- Senses overload in a 50 A breaker: carries the current, heats up and lifts a trip lever.
- Datum: front edge of its weld seat, on the seat's top face. The copper seat is 7 mm wide and runs 6 mm to the rear.
- Lever tail: rounded, 34.5 mm ahead of the datum, 1 to 3.3 mm off the centreline on the side away from the braid, its lowest point 1.4 mm up. It needs 1.0 to 1.6 mm of lift at 2.5 to 4 N.
- Current leaves by a 2.8 mm round copper braid that lies lengthwise 5.8 mm to one side of the centreline, between 28 and 33 mm ahead.
- Case walls stand 7.7 mm either side of the centreline.
- No trip at 56.5 A, trip at 72.5 A; no more than 2.5 W lost at 50 A. A screw under the seat adjusts the gap.
- The setting must hold for years.
- 200,000 a year.

Loss settles the material. Current runs through about 31 mm of strip, 7 x 1 mm. With a copper middle layer of 0.15 µΩm that is 0.66 mΩ, or 1.7 W at 50 A; ordinary bimetal, about five times as resistive, would lose over 8 W.

The active layer is underneath, so heat bends the strip up. At 14.8e-6 per kelvin, 34.5 mm of free length and 1 mm thickness, the end rises about 0.018 mm per kelvin. The thickness also gives it the stiffness to push: about 7 N/mm at the tail, so 3 N costs some 0.4 mm. The two trip currents remain to be tested.

The strip is blanked flat, 41.6 mm long, and reaches just past the tail. A side tab 4.5 mm wide takes the braid's weld, so the braid stays off the part that meets the lever. Ageing after blanking relieves the stress that would shift the setting.

The part in CadQuery (millimetres):

```python
"""Bimetal. The front is -x and up is +y; the brief's datum lies at x = -18.5, y = 32, z = 0."""

import cadquery as cq

STRIP_W = 7
BRACKET_TOP, ROOT, BIMETAL_T, BIMETAL_TIP = 32, (-18.5, -12.5), 1, -54.1
BRAID_D = 2.8

BRAID_TAB, BRAID_LANE = (-51.5, -47), -5.8
BIMETAL_OUTLINE = [
    (BIMETAL_TIP, -STRIP_W / 2), (BRAID_TAB[0], -STRIP_W / 2), *[(x, BRAID_LANE - BRAID_D / 2) for x in BRAID_TAB], (BRAID_TAB[1], -STRIP_W / 2),
    (ROOT[1], -STRIP_W / 2), (ROOT[1], STRIP_W / 2), (BIMETAL_TIP, STRIP_W / 2)]

bimetal = (
    cq.Workplane("XZ", origin=(0, BRACKET_TOP, 0))
    .polyline(BIMETAL_OUTLINE)
    .close()
    .extrude(-BIMETAL_T)
    .edges("|Y")
    .fillet(0.6)
)

result = bimetal
```
